In the closing drive a cam pushes a roller, and this pin carries that roller's force into a pair of links. Measure along the pin from the roller's middle.

- A drawn-cup needle bearing without an inner ring, for a 12 mm shaft and 12 mm long, sits centrally in the roller.
- Two links, each 4 mm thick with a 12 mm hole, stand from 8.5 to 12.5 mm on either side.
- Two guiding levers, each 5 mm thick with a 12 mm hole, stand from 13 to 18 mm on either side.

The cam presses with about 4 kN at the end of each closing, 10,000 times over. On one side a chain runs 4 mm beyond the lever's outer face; on the other a partition of the frame stands 34 mm from the lever's outer face. The pin must come out for service. Yearly need: 1,500.

The needles run straight on the pin, so its surface is a bearing race. That calls for case-hardened steel: 16MnCr5, turned, hardened to 60 HRC with a 0.6 mm case, then ground to 11.99 mm. The grinding wheel can't finish a sharp corner under the head, though the lever's edge must seat there, round a hole only 0.01 mm wider than the pin. So a relief 2 mm wide and 0.3 mm deep, its corners rounded to 0.2 mm, is turned there before hardening. It leaves 3 of the lever's 5 mm on the pin, and lies outside the links, clear of the bending.

Strength is not critical. Half the load, 2 kN, acts 7.5 mm from the middle of a link, so the pin bends with 15 N m. On a 12 mm round that is 88 MPa.

The chain decides the ends. The head, 16 mm across and 2 mm thick, goes on the partition's side. On the chain side the pin stands out only 3.5 mm, with a 9 mm groove for a retaining clip 0.2 mm beyond the lever. That leaves 0.5 mm to the chain.

The pin does not come out in place: it is 41.5 mm long, and the partition leaves only 34 mm. For service, let the drive's springs down. Even then the closing spring pulls on the camshaft's crank with 440 N or more, so take its pull on a lever and draw its anchor pin first. Then take out the charging gear and the camshaft, and after them the levers with links, roller and pin as one. On the bench the clip comes off and the pin slides out.

CAD program (build123d, mm):

```python
"""Cam pin, along z: 0 lies under the head, 18 mm from the roller's middle, and +z points to the chain's side."""

import math
from build123d import *

RUN = 0.05  # play of a running fit, off the shaft
RACE_PLAY = 0.01  # a journal on which needles run, off its size
CLIPS = {6: (5, 11, 0.7), 10: (8, 16, 1), 12: (9, 18.5, 1.1), 16: (12, 23, 1.3)}  # shaft: groove, outside and thickness of its DIN 6799 clip
CLIP_GAP = 0.2  # end play under a clip
PIN_HEAD = 2
RELIEF_W, RELIEF_DEPTH, RELIEF_R = 2, 0.3, 0.2  # under the head: width, depth below the ground race, and inside corners
CRANK_ARM_T = 16
LINK_T = 4
LEVER_T = 5
PLATE_GAP = 0.5
PIN_D = 12
LINK_IN = CRANK_ARM_T / 2 + PLATE_GAP  # faces of links and levers, from the roller's middle
LINK_OUT = LINK_IN + LINK_T
LEVER_IN = LINK_OUT + PLATE_GAP
LEVER_OUT = LEVER_IN + LEVER_T
FRONT = Plane.XZ
ADD = Mode.ADD
CUT = Mode.SUBTRACT


def outline(*corners):
    """A closed sketch of straights; a corner (u, v, radius) is rounded."""
    points = [Vector(*tuple(c)[:2]) for c in corners]
    ends, arcs = [], []
    for k, (c, p) in enumerate(zip(corners, points)):
        radius = (*c, 0)[2]
        back, on = (points[k - 1] - p).normalized(), (points[(k + 1) % len(points)] - p).normalized()
        half = math.radians(back.get_angle(on)) / 2
        ends.append((p + back * (radius / math.tan(half)), p + on * (radius / math.tan(half))))
        if radius:
            arcs.append((ends[-1][0], p + (back + on).normalized() * (radius / math.sin(half) - radius), ends[-1][1]))
    with BuildSketch() as sketch:
        with BuildLine():
            for arc in arcs:
                ThreePointArc(*arc)
            for (_, a), (b, _) in zip(ends, ends[1:] + ends[:1]):
                if (b - a).length > 1e-6:
                    Line(a, b)
        make_face()
    return sketch.sketch


def turn(*corners, at=Location(), mode=ADD):
    """Revolves a half section of corners (radius, height) about z of the place given."""
    revolve(at * (FRONT * outline(*corners)), Axis.Z.located(at), mode=mode)


def steps(start, *lengths, lead=0.5):
    """A turned piece along z: each (diameter, up to) in turn, with chamfered ends."""
    edge, z = [], start
    for d, end in lengths:
        edge += [(d / 2, z), (d / 2, end)]
        z = end
    first, last = edge[0][0], edge[-1][0]
    turn((0, start), (first - lead, start), (first, start + lead), *edge[1:-1], (last, z - lead), (last - lead, z), (0, z))


def groove(d, face, way=1):
    """The groove of a DIN 6799 clip that stands beyond a face on a shaft along z."""
    root, _, t = CLIPS[d]
    near, far = face + way * CLIP_GAP, face + way * (CLIP_GAP + t + 0.05)
    turn((root / 2, near), (d, near), (d, far), (root / 2, far), mode=CUT)


def headed_pin(d, grip, *more_grooves, play=RUN):
    with BuildPart() as pin:
        steps(-PIN_HEAD, (d + 4, 0), (d - play, grip + 3.5))
        for face, way in ((grip, 1), *more_grooves):
            groove(d, face, way)
    return pin.part


def make_cam_pin():  # the grinding wheel runs out into the relief, so that the lever seats on the head
    floor = (PIN_D - RACE_PLAY) / 2 - RELIEF_DEPTH
    with BuildPart() as pin:
        add(headed_pin(PIN_D, 2 * LEVER_OUT, play=RACE_PLAY))
        turn((floor, 0, RELIEF_R), (PIN_D, 0), (PIN_D, RELIEF_W), (floor, RELIEF_W, RELIEF_R), mode=CUT)
    return pin.part


result = make_cam_pin()
```
